Turning a small side lever on a beer tap through 135 degrees has to slide an internal cone by 3.4 mm, and this piece links the two while keeping in beer at 6 bar. Measured outward from the tap's main axis, the cone has a slot 4 mm wide with its floor at 4.5 mm and its mouth at 9 mm; the housing has a window of 6 mm radius whose straight sides can stop the turn at 150 degrees, then a 13 mm bore from a step at 11 mm to its end at 27.5 mm; a nut with a 10.2 mm hole closes it, reaching 29.5 mm; and the lever, with an M5 x 0.5 stud and a 6 mm flange, stands at 35 mm and, with the cone fully open, points forward and 32 degrees below the horizontal. The cone resists with about 115 N, the setting must not drift, and 20,000 are built each year.

An eccentric pin turns rotation into travel: 2 mm off centre, it gives 2 × (1 − cos 135°) = 3.41 mm. The pin is 3.92 mm thick. With 115 N about 4.5 mm from the spindle's face it bends at 115 × 4.5 / 5.9 = 88 MPa, under half the yield of stainless 304, about 200 MPa. The piece is turned, then milled and passivated.

At its root the pin widens into a lug, which meets the window's sides and limits the turn even when nothing else stops the cone.

The 12.92 mm barrel has 0.1 mm of end play on each side. Two grooves, 9.8 mm across and 2.6 mm wide, hold O-rings of 2 mm cord, squeezed 20% in the bore. They seal, and their friction is meant to hold the setting, which has to be tested.

Outside, a 10 mm hub passes the nut and ends at 40 mm. It is tapped for the lever, with a counterbore that sinks the lever's flange.

CAD program (CadQuery, mm):

```python
"""Spindle."""

import cadquery as cq

RUNNING = 0.08  # play on the diameter of running fits
END_PLAY = 0.1  # at each end of the spindle
ARM_THREAD = (5, 0.5)  # flow lever
SIDE_END = 27.5
SIDE_BORE_D, SIDE_STEP = 13, 11
SLOT_D, THROW, PIN_END, LEAD_IN = 4, 2, 5, 0.7
PIN_D, LUG_REACH, LUG_END = SLOT_D - RUNNING, 3.6, 9.4  # at its root the pin widens into a stop lug
SPINDLE_D, RING_GROOVE, RING_Y = SIDE_BORE_D - RUNNING, (9.8, 2.6), (14.5, 19)
FLOW_REST = 32
PIN_ANGLE = -FLOW_REST  # the pin swings from its foremost place through the lowest toward the rear
HUB_D, HUB_END = 10, 40
ARM_Y = 35
ARM_SEAT = 3.5
ARM_SPOT_D, ARM_TAP, ARM_DRILL = 6.2, 7.8, 8.6


def section(*corners):
    """Half the section of a round piece about z. A corner is (diameter, z), or (diameter, z, radius) if it is rounded."""
    points = [(d / 2, z) for d, z, *_ in corners]
    sketch = cq.Sketch().polygon([*points, points[0]])
    for d, z, *radius in corners:
        if radius:
            sketch = sketch.vertices(cq.NearestToPointSelector((d / 2, z, 0))).fillet(radius[0]).reset()
    return sketch


(groove_d, groove_w), inner, outer = RING_GROOVE, SIDE_STEP + END_PLAY, SIDE_END - END_PLAY
spindle = (
    cq.Workplane("XZ")
    .placeSketch(section((0, inner), (SPINDLE_D - 1, inner), (SPINDLE_D, inner + 0.5), (SPINDLE_D, outer), (HUB_D, outer),
                         (HUB_D, HUB_END - 1.2, 0.8), (HUB_D / 3, HUB_END, 8), (0, HUB_END)))
    .revolve(360, (0, 0, 0), (0, 1, 0))
)
for y in RING_Y:
    groove = (
        cq.Workplane("XY", origin=(0, 0, y - groove_w / 2))
        .circle(SIDE_BORE_D / 2)
        .circle(groove_d / 2)
        .extrude(groove_w)
    )
    spindle = spindle.cut(groove)

pin = (
    cq.Workplane("XY", origin=(THROW, 0, PIN_END))
    .circle(PIN_D / 2)
    .extrude(inner - PIN_END)
    .faces("<Z")
    .chamfer(LEAD_IN)
)
lug = (  # stop lug
    cq.Workplane("XY", origin=((THROW + LUG_REACH) / 2, 0, LUG_END))
    .slot2D(LUG_REACH - THROW + PIN_D, PIN_D)
    .extrude(inner - LUG_END)
)
spindle = spindle.union(pin.union(lug).rotate((0, 0, 0), (0, 0, 1), PIN_ANGLE))

arm = cq.Workplane("YZ", origin=(HUB_D / 2, 0, ARM_Y))  # counterbored and tapped for the flow lever
spindle = (
    spindle.copyWorkplane(arm)
    .cboreHole(ARM_THREAD[0], ARM_SPOT_D, HUB_D / 2 - ARM_SEAT, ARM_TAP)
    .copyWorkplane(arm)
    .hole(ARM_THREAD[0] - ARM_THREAD[1], ARM_DRILL)
)

result = spindle
```
